A safety scanner at a vehicle's corner looks out through a narrow slot, so its beam has to be levelled. This part carries it. With the scanner's axis as datum, x across and y away from the near end, its foot takes four M5 screws at a radius of 39.6 mm, on the axes. Three M8 threaded pillars of adjustable height stand at (64, -38), (-8, 110) and (-48, 53) mm. Outer covers run at x -64 and y -57 mm, with a bevelled corner between them. Chassis lugs that hold these covers stand inside them, at the height of the scanner's foot: at the near end from x 80 mm onwards, in to y -49.5 mm, and at the side from y 81 to 131 mm, in to x -56.5 mm. From y 75 mm onwards a chassis wall stands at x 18 mm. The scanner weighs 1.2 kg; the vehicle shakes. 100 are needed a year.

Three supports level a plate without rocking it, and here they must stand where the corner leaves room. The outline therefore follows the neighbours: broad under the scanner, cut off at the bevelled corner, and drawn out to a tongue that passes between cover and chassis wall, 12 mm from the wall, to reach the far pillar.

The pillars' triangle is 61 mm high at its narrowest. A sixth of a turn on M8 is 0.21 mm, which tilts the beam by 0.2° at most; that is fine enough to set by hand. The scanner's axis lies 11 mm outside this triangle, so its weight tips the plate off the far pillar while the screws are loose: the beam is checked only with all three pillar screws tight.

The plate is 5 mm S235, laser-cut flat and powder-coated. The scanner is screwed on from below through 5.5 mm holes, and the pillars' screws pass 9 mm holes. Corners are rounded to 8 mm.

CAD program (build123d, mm):

```python
"""Scanner plate."""

import math
from build123d import *

SCANNER = (-588, -810)
SCANNER_PILLARS, SCANNER_PLATE_T, SCANNER_PITCH = [(-524, -848), (-596, -700), (-636, -757)], 5, 56  # a sixth of a turn on a pillar tilts the beam by 0.2 degrees at most
FREE = {3: 3.4, 4: 4.5, 5: 5.5, 6: 6.6, 8: 9, 10: 11, 12: 13.5, 16: 17.5}  # clearance holes
CUT = Mode.SUBTRACT


def polar(r, angle, middle=(0, 0)):
    return (middle[0] + r * math.cos(math.radians(angle)), middle[1] + r * math.sin(math.radians(angle)))


def outline(points, mode=Mode.ADD):
    turning = sum(a[0] * b[1] - a[1] * b[0] for a, b in zip(points, [*points[1:], points[0]]))
    return Polygon(*(points if turning > 0 else points[::-1]), align=None, mode=mode)


def holes(d, points):
    with Locations(*points):
        Circle(d / 2, mode=CUT)


SCANNER_SCREWS = [polar(SCANNER_PITCH / math.sqrt(2), a) for a in range(0, 360, 90)]

with BuildPart() as p:
    with BuildSketch() as s:
        outline([(-52, -22), (-20, -52), (77, -52), (77, -18), (30, 62), (6, 66), (6, 124), (-22, 124), (-61, 63), (-61, 20)])
        fillet(s.vertices(), 8)
        holes(FREE[5], SCANNER_SCREWS)
        holes(FREE[8], [(x - SCANNER[0], y - SCANNER[1]) for x, y in SCANNER_PILLARS])
    extrude(amount=-SCANNER_PLATE_T)

result = p.part
```
